Design the upper closure of a splash-proof servo, 20,000 a year. Take z from its rim and x from mid-length. It sits on a 40.5 x 21 mm housing, over a deck rim of 37.86 x 18.36 mm (corners cut by 5.4 mm) that rises 1.2 mm and carries a 0.7 mm O-ring. M2 screws come up at (±18, ±8.25) to z = 7.3. At x = 10 a 12.7 x 3.175 mm bearing starts at z = 10.5, a 6 x 0.7 mm O-ring seals the shaft above it, and the arm's hub turns at z = 16.3. Brass bushes, 3 mm long, face down at z = 10.4 on x = -1 and -10. The output gear, 17.15 mm across, ends at z = 7.5; its lug above, 2.4 mm wide, reaches 8.3 mm from the shaft's axis and up to z = 10.3, and must stop 95 degrees each way under 2.84 N m. Beside the lug a gear wheel 14.48 mm across turns on x = -1, from z = 7.8 to 10.2. The bearing sees 455 N. The mounting seat is at z = 5: holes of 4.6 mm on 48 x 10 mm, open by 3.4 mm.

One moulding in PA6-GF30 can hold the mounting lugs, bearing seat, bushes and stops in register. The bushes lie in the mould as inserts, and the parting line runs at the lugs' underside.

The lugs are 2.6 mm thick, each with a rib on top. The bearing seat is 12.655 mm, a 0.045 mm press on the outer ring, inside a collar with a 1.2 mm wall. The last gear mesh pushes the shaft and the bush at x = -1 apart, so a bar under the roof ties their collars together.

Two blocks, cored to avoid thick plastic, meet the lug flat. A round barrel gives the output gear about 0.3 mm of clearance. The rebate for the case seal is 0.52 mm deep and squeezes the ring by 0.18 mm. It runs inside the screws, whose 1.7 mm pilot holes therefore need no sealing. Six ribs bear on the deck's rim and hold it down.

CAD program (CadQuery, mm):

```python
"""Top case."""

import math
import cadquery as cq

OUTPUT_X = 10
MIDDLE_X, MOTOR_X = -1, -10
TRAVEL = 95  # from neutral to each stop
CASE_L, CASE_W, CASE_H, CORNER_R = 40.5, 21, 38, 1.5
COVER_H = 3
MIDDLE_H = 20.7
SEAM_Z = COVER_H + MIDDLE_H
DRAFT, LEAD_IN = 0.6, 0.3
WALL, SKIN, ROOM_R, BLEND_R = 1.3, 1.2, 1, 0.4
ROOM_L, ROOM_W = CASE_L - 2 * WALL, CASE_W - 2 * WALL
ROOM_CHAMFER = 5.4
ROOM_CORNER_R = 2
SEAL_DEPTH = 0.52
SEAL_LAND = 0.45
SEAL_W = WALL - SEAL_LAND
PLASTIC_PRESS = 0.045
SCREW_X = 18
SCREW_Y = 8.25
CORNERS = [(i * SCREW_X, j * SCREW_Y) for i in (-1, 1) for j in (-1, 1)]
SCREW_HOLE, SCREW_PILOT = 2.2, 1.7
TOP_H = CASE_H - SEAM_Z
LUG_Z, LUG_T, LUG_SPAN, LUG_TIP_W, LUG_R, LUG_BLEND = 5, 2.6, 54, 20.2, 1.2, 0.8
LUG_TOP = LUG_Z + LUG_T
MOUNT_X, MOUNT_Y, MOUNT_D, MOUNT_SLOT = 48, 10, 4.6, 3.4  # standard servo mounting pattern, 48 x 10
RIB_T, RIB_TIP_X, RIB_TIP_H, RIB_ROOT_X, RIB_ROOT_H = 0.9, 26.6, 0.4, 19, 2.2
PLINTH_L, PLINTH_W, PLINTH_TOP, PLINTH_BLEND, BLEND_RUN_OUT = 40, 19.7, 9, 0.5, 0.02
HUMP_W, HUMP_DRAFT, EDGE_R, FINE_EDGE_R = 18.2, 3, 0.3, 0.2
NOSE_X, NOSE_TOP = -19.3, 10.5
RAMP_FOOT_X, RAMP_FOOT_Z, RAMP_TOP_X = -15.4, 10.9, -12.5
BARREL_R, BARREL_DRAFT = 10.1, 2
BOSS_R, BOSS_H, COLLAR_R, COLLAR_H = 6.7, 1.5, 5.8, 0.3
LABEL_X0, LABEL_X1, LABEL_W, LABEL_ARC_R, LABEL_R, LABEL_T = -11.9, 5.8, 16.2, 7.3, 0.6, 0.1
SKIRT_ROOM_H, PILOT_DEPTH, SHAFT_HOLE = 6.6, 8, 6.2
STOP_L, STOP_CORE_D, STOP_CORE_AT = 3.3, 1.3, (7.3, 3)
HOLD_RIB_R, HOLD_RIB_PITCH = 0.8, 13.5
DECK_REBATE = 2

THIRD_WHEEL_TIP_D = 0.4 * (35 + 2 - 2 * 0.4)  # module 0.4, 35 teeth, shift -0.4
END_PLAY, THRUST_PLAY, GEAR_GAP, WHEEL_GAP = 0.05, 0.1, 0.2, 0.3
DECK_T = 1.5
DECK_RIM_H = 1.2
DECK_Z = SEAM_Z - DECK_REBATE
FIRST_W, SECOND_W, THIRD_W, OUTPUT_W = 1, 1.6, 2.4, 4.9
FIRST_Z = DECK_Z + DECK_T + GEAR_GAP
SECOND_Z = FIRST_Z + FIRST_W + WHEEL_GAP
OUTPUT_Z = SECOND_Z + SECOND_W
THIRD_Z = OUTPUT_Z + OUTPUT_W + WHEEL_GAP
THIRD_STUB_L = THIRD_W + THRUST_PLAY
TRAIN_TOP = THIRD_Z + THIRD_STUB_L
BUSH_D, BUSH_FLANGE_D, BUSH_FLANGE_L, BUSH_BOSS_D = 3.8, 4.5, 0.6, 6.6
UPPER_BUSH_Z = TRAIN_TOP + THRUST_PLAY
TOP_BUSH_L = 3
STOP_LUG_W = 2.4
UPPER_BEARING = (6.35, 12.7, 3.175)
RACE_T = 0.5
UPPER_BEARING_Z = TRAIN_TOP + GEAR_GAP
UPPER_BEARING_TOP = UPPER_BEARING_Z + UPPER_BEARING[2]
RELIEF_H = 0.2
SHAFT_SEAL_SEAT_D = 7.15
SHAFT_SEAL_SEAT_H = 1.4


def level(z, x=0):
    return cq.Workplane("XY", origin=(x, 0, z))


def turned(*profile):
    """A solid of revolution about Z, from its half section as (diameter, z)."""
    return cq.Workplane("XZ").polyline([(d / 2, z) for d, z in profile]).close().revolve(360, (0, 0, 0), (0, 1, 0))


def rounded(length, width, radius):
    return cq.Sketch().rect(length, width).vertices().fillet(radius).reset()


def pocket(outline, depth, taper=0):
    """The room of a moulded pocket, from its outline up, blended at its floor."""
    return outline.extrude(depth, taper=taper).edges(">Z").fillet(BLEND_R)


def root_blend(span, z, rise, half_width):
    """A strip on the level z, with a hollow quarter round of radius |rise| at both ends."""
    end, r, c = span / 2, abs(rise), math.sqrt(0.5)
    return (
        cq.Workplane("XZ")
        .moveTo(-end, z)
        .lineTo(end, z)
        .threePointArc((end - r * c, z + rise * (1 - c)), (end - r, z + rise))
        .lineTo(-end + r, z + rise)
        .threePointArc((-end + r * c, z + rise * (1 - c)), (-end, z))
        .close()
        .extrude(half_width, both=True)
    )


def room_outline(inset=0):
    """The sealed room, with its corners cut off inside the four long screws."""
    return (
        cq.Sketch()
        .rect(ROOM_L - 2 * inset, ROOM_W - 2 * inset)
        .vertices()
        .chamfer(ROOM_CHAMFER - inset * (2 - math.sqrt(2)))
        .reset()
        .vertices()
        .fillet(ROOM_CORNER_R - inset)
        .reset()
    )


def label_outline(margin=0):
    return (
        cq.Sketch()
        .push([((LABEL_X0 + LABEL_X1) / 2, 0)])
        .rect(LABEL_X1 - LABEL_X0 + 2 * margin, LABEL_W + 2 * margin)
        .reset()
        .push([(OUTPUT_X, 0)])
        .circle(LABEL_ARC_R - margin, mode="s")
        .reset()
        .vertices()
        .fillet(LABEL_R)
        .reset()
    )


def top_skin():
    """The outside of the top case, solid."""
    above_ramp = (
        cq.Workplane("XZ")
        .polyline([(NOSE_X, NOSE_TOP), (RAMP_FOOT_X, RAMP_FOOT_Z), (RAMP_TOP_X, TOP_H), (NOSE_X, TOP_H)])
        .close()
        .extrude(CASE_W / 2, both=True)
    )
    hump = (
        level(PLINTH_TOP, (NOSE_X + OUTPUT_X) / 2)
        .rect(OUTPUT_X - NOSE_X, HUMP_W)
        .extrude(TOP_H - PLINTH_TOP, taper=HUMP_DRAFT)
        .cut(above_ramp)
        .edges()
        .filter(lambda e: e.Center().z > PLINTH_TOP + EDGE_R and e.Center().x < OUTPUT_X - 1)
        .fillet(EDGE_R)
    )

    lean, boss_top = math.tan(math.radians(BARREL_DRAFT)), TOP_H + BOSS_H
    barrel = (
        cq.Workplane("XZ")
        .polyline([
            (0, LUG_TOP), (BARREL_R, LUG_TOP), (BARREL_R - lean * (TOP_H - LUG_TOP), TOP_H), (BOSS_R, TOP_H), (BOSS_R - lean * BOSS_H, boss_top),
            (COLLAR_R, boss_top), (COLLAR_R - COLLAR_H / 2, boss_top + COLLAR_H), (0, boss_top + COLLAR_H),
        ])
        .close()
        .revolve(360, (0, 0, 0), (0, 1, 0))
        .edges("%CIRCLE")
        .filter(lambda e: e.Center().z > LUG_TOP + 1 and e.radius() > COLLAR_R + EDGE_R)
        .fillet(EDGE_R)
        .translate((OUTPUT_X, 0, 0))
    )

    plinth = (
        level(LUG_TOP)
        .placeSketch(rounded(PLINTH_L, PLINTH_W, EDGE_R))
        .extrude(PLINTH_TOP - LUG_TOP, taper=DRAFT)
        .edges(">Z")
        .fillet(FINE_EDGE_R)
        .union(root_blend(PLINTH_L + 2 * (PLINTH_BLEND - BLEND_RUN_OUT), LUG_TOP, PLINTH_BLEND, PLINTH_W / 2 - EDGE_R))
    )

    side = [(-LUG_SPAN / 2, -LUG_TIP_W / 2), (-CASE_L / 2, -CASE_W / 2), (CASE_L / 2, -CASE_W / 2), (LUG_SPAN / 2, -LUG_TIP_W / 2)]
    lug_outline = (
        cq.Sketch()
        .polygon([*side, *[(-x, -y) for x, y in side], side[0]])
        .vertices("<X or >X")
        .fillet(LUG_R)
        .reset()
    )
    lugs = (
        level(LUG_Z)
        .placeSketch(lug_outline)
        .extrude(LUG_T, taper=DRAFT)
        .edges(">Z")
        .fillet(FINE_EDGE_R)
        .cut(level(LUG_Z).rarray(MOUNT_X, MOUNT_Y, 2, 2).circle(MOUNT_D / 2).extrude(LUG_T))
        .cut(level(LUG_Z).rarray(LUG_SPAN, MOUNT_Y, 2, 2).rect(LUG_SPAN - MOUNT_X, MOUNT_SLOT).extrude(LUG_T))
    )

    rib = (
        cq.Workplane("XZ")
        .polyline([(-RIB_TIP_X, LUG_TOP), (-RIB_ROOT_X, LUG_TOP), (-RIB_ROOT_X, LUG_TOP + RIB_ROOT_H), (-RIB_TIP_X, LUG_TOP + RIB_TIP_H)])
        .close()
        .extrude(RIB_T / 2, both=True)
    )
    return (
        level(LUG_Z)
        .placeSketch(rounded(CASE_L, CASE_W, CORNER_R))
        .extrude(-LUG_Z, taper=DRAFT)
        .union(root_blend(CASE_L + 2 * (LUG_BLEND - BLEND_RUN_OUT), LUG_Z, -LUG_BLEND, CASE_W / 2 - CORNER_R))
        .union(lugs)
        .union(plinth)
        .union(hump)
        .union(barrel)
        .union(rib)
        .union(rib.mirror("YZ"))  # the rib of the far lug
        .cut(level(TOP_H).placeSketch(label_outline(LABEL_T)).extrude(-LABEL_T))
    )


def top_room():
    """The gear room of the top case, round its bosses and ribs."""
    ceiling, seats = TOP_H - SKIN, UPPER_BEARING_Z - SEAM_Z
    above_ramp = (
        cq.Workplane("XZ")
        .polyline([(NOSE_X, NOSE_TOP - SKIN), (RAMP_FOOT_X + SKIN / 2, RAMP_FOOT_Z - SKIN), (RAMP_TOP_X + SKIN / 2, ceiling), (NOSE_X, ceiling)])
        .close()
        .extrude(CASE_W / 2, both=True)
    )
    hump = (
        level(SKIRT_ROOM_H, (NOSE_X + SKIN + OUTPUT_X) / 2)
        .placeSketch(rounded(OUTPUT_X - NOSE_X - SKIN, HUMP_W - 2 * SKIN, ROOM_R))
        .extrude(ceiling - SKIRT_ROOM_H, taper=BARREL_DRAFT)
        .cut(above_ramp)
        .edges()
        .filter(lambda e: e.Center().z > ceiling - BLEND_R / 2 and abs(e.Center().y) > HUMP_W / 4 and e.Center().x < OUTPUT_X - ROOM_R)
        .fillet(BLEND_R)
    )
    plinth = level(SKIRT_ROOM_H).placeSketch(rounded(PLINTH_L - 2 * SKIN, PLINTH_W - 2 * SKIN, ROOM_R))
    barrel = level(SKIRT_ROOM_H, OUTPUT_X).circle(BARREL_R - SKIN)
    room = (
        cq.Workplane("XY")
        .box(CASE_L, CASE_W, SKIRT_ROOM_H, centered=(True, True, False))
        .union(pocket(plinth, PLINTH_TOP - SKIN - SKIRT_ROOM_H, DRAFT))
        .union(hump)
        .intersect(level(0).placeSketch(room_outline()).extrude(TOP_H, taper=DRAFT))
        .union(pocket(barrel, ceiling - SKIRT_ROOM_H, BARREL_DRAFT))
    )
    # Ribs that bear on the deck's rim
    room = room.cut(level(DECK_RIM_H).rarray(HOLD_RIB_PITCH, ROOM_W, 3, 2).circle(HOLD_RIB_R).extrude(ceiling - DECK_RIM_H, taper=-DRAFT))
    # Collars round the bearing and the bushes, tied across the last mesh
    for x, r in ((OUTPUT_X, UPPER_BEARING[1] / 2 + SKIN), (MIDDLE_X, BUSH_BOSS_D / 2), (MOTOR_X, BUSH_BOSS_D / 2)):
        room = room.cut(level(seats, x).circle(r).extrude(ceiling - seats, taper=-BARREL_DRAFT))
    tie = level(seats, (MIDDLE_X + OUTPUT_X) / 2).rect(OUTPUT_X - MIDDLE_X, BUSH_BOSS_D / 2)
    return room.cut(tie.extrude(ceiling - seats, taper=-BARREL_DRAFT))


def shaft_passage():
    """Bearing seat, seal seat and shaft hole of the top case."""
    seat_d, z0 = UPPER_BEARING[1] - PLASTIC_PRESS, UPPER_BEARING_Z - SEAM_Z
    z1, top = UPPER_BEARING_TOP - SEAM_Z, TOP_H + BOSS_H + COLLAR_H
    free_d = UPPER_BEARING[1] - 3 * RACE_T
    return turned((0, z0), (seat_d + 2 * LEAD_IN, z0), (seat_d, z0 + LEAD_IN), (seat_d, z1), (free_d, z1), (free_d - 2 * RELIEF_H, z1 + RELIEF_H),
                  (SHAFT_SEAL_SEAT_D + 2 * LEAD_IN, z1 + RELIEF_H), (SHAFT_SEAL_SEAT_D, z1 + RELIEF_H + LEAD_IN), (SHAFT_SEAL_SEAT_D, z1 + SHAFT_SEAL_SEAT_H),
                  (SHAFT_HOLE, z1 + SHAFT_SEAL_SEAT_H), (SHAFT_HOLE, top), (0, top))


def end_stops():
    """Two cored blocks that the output gear's lug meets flat; the upper bearing passes between them."""
    foot = OUTPUT_Z + OUTPUT_W + GEAR_GAP - SEAM_Z
    height = TOP_H - SKIN / 2 - foot
    blocks = [
        level(foot)
        .moveTo(BARREL_R / 2, way * (STOP_LUG_W + STOP_L) / 2)
        .rect(BARREL_R, STOP_L)
        .moveTo(STOP_CORE_AT[0], way * STOP_CORE_AT[1])
        .circle(STOP_CORE_D / 2)
        .extrude(height)
        .rotate((0, 0, 0), (0, 0, 1), way * TRAVEL)
        .translate((OUTPUT_X, 0, 0))
        for way in (-1, 1)
    ]
    ring = level(foot, OUTPUT_X).circle(BARREL_R - SKIN / 2).circle(UPPER_BEARING[1] / 2 + END_PLAY).extrude(height)
    third_wheel = level(foot, MIDDLE_X).circle(THIRD_WHEEL_TIP_D / 2 + WHEEL_GAP).extrude(height)
    return blocks[0].union(blocks[1]).intersect(ring).cut(third_wheel)


TOP_BUSHES = [(x, 0, UPPER_BUSH_Z - SEAM_Z) for x in (MIDDLE_X, MOTOR_X)]


def bush_outside(length):
    """From the thrust face up; the flange locks it in the plastic."""
    step = length - BUSH_FLANGE_L
    return turned((0, 0), (BUSH_D, 0), (BUSH_D, step), (BUSH_FLANGE_D, step), (BUSH_FLANGE_D, length), (0, length))


def top_body():
    case = top_skin().cut(top_room())
    # The seal's rebate; the deck's rim is its inner wall
    case = case.cut(level(0).placeSketch(room_outline(-SEAL_W)).extrude(SEAL_DEPTH))
    case = case.cut(shaft_passage().translate((OUTPUT_X, 0, 0))).union(end_stops())
    screw = turned((0, 0), (SCREW_HOLE, 0), (SCREW_HOLE, SKIN), (SCREW_PILOT, SKIN + LEAD_IN), (SCREW_PILOT - 0.1, PILOT_DEPTH), (0, PILOT_DEPTH))
    for x, y in CORNERS:
        case = case.cut(screw.translate((x, y, 0)))
    return case


body = top_body()
room = bush_outside(TOP_BUSH_L)
for place in TOP_BUSHES:
    body = body.cut(room.translate(place))

result = body
```
